- The foot plate of a 2 kg walking and boxing robot, used on wood and mats.
- Datum: directly below the ankle's roll axis, on the floor; x outward, y along the foot, mm.
- Ankle bracket: sits on top with a flat base, x −7.5 to 29, y ±21. Four M2 screws at x −2 and 22, y ±15, with nuts above.
- The other foot's ankle axis is 64 away on the inner side, and the feet must not touch.
- Robot depth limit: 150 along y.
- It should stand steadily on one foot and resist side blows.
- Landing: 64 N, at worst on the toe or heel edge.
- Nothing may stand out below.
- The same piece serves left and right; 400 a year.

Steadiness asks for a large plate and the mass for a thin one. The sole is 1.5 mm 5052-H32, laser-cut and folded, 132 mm long. It reaches 61 mm outward and 21 mm inward, so 22 mm stays free between the feet.

The toe overhangs the bracket by 45 mm. A flat plate would sag 1.2 mm there under 64 N spread over the width. Lips folded up along both long sides, to 5.5 mm in all, raise the stiffness about five times and cut the sag to 0.23 mm. The stress at the lip's edge is then about 107 N/mm², which this alloy bears.

The four screws are countersunk from below. The cone of the 3.8 mm heads seats 0.3 mm deep in the 4.4 mm sinks, and the heads' straight rim, 0.3 mm high, fills that depth. So they lie flush and nothing stands out, but there is no reserve: the sinks must not be cut smaller than 4.4 mm. The plate is symmetrical front to back, so turning it round makes the other foot. There is also one 2.5 mm hole in the outer half.

CAD program (CadQuery, mm):

```python
"""Sole."""

import cadquery as cq

T = 1.5
M2_CLEAR = 2.4
SOLE_IN, SOLE_OUT, SOLE_L, SOLE_LIP = 21, 61, 132, 5.5
FOOT_SCREWS = [(x, y) for x in (-2, 22) for y in (-15, 15)]
SINK_D = 4.4

width = SOLE_IN + SOLE_OUT
channel = (
    cq.Workplane("XY", origin=(T - SOLE_IN, 0, T))
    .box(width - 2 * T, SOLE_L, SOLE_LIP, centered=(False, True, False))
    .edges("|Y and <Z")
    .fillet(T)
)
sole = (
    cq.Workplane("XY", origin=(-SOLE_IN, 0, 0))
    .box(width, SOLE_L, SOLE_LIP, centered=(False, True, False))
    .edges("|Y and <Z")
    .fillet(2 * T)
    .cut(channel)
    .edges("|X and >Z")
    .fillet(1.5)
)
sole = (
    sole.faces("<Z")
    .workplane(origin=(0, 0, 0))
    .pushPoints([(42, 0)])
    .hole(2.5)
    .faces("<Z")
    .workplane(origin=(0, 0, 0))
    .pushPoints(FOOT_SCREWS)
    .cskHole(M2_CLEAR, SINK_D, 90)
)

result = sole
```
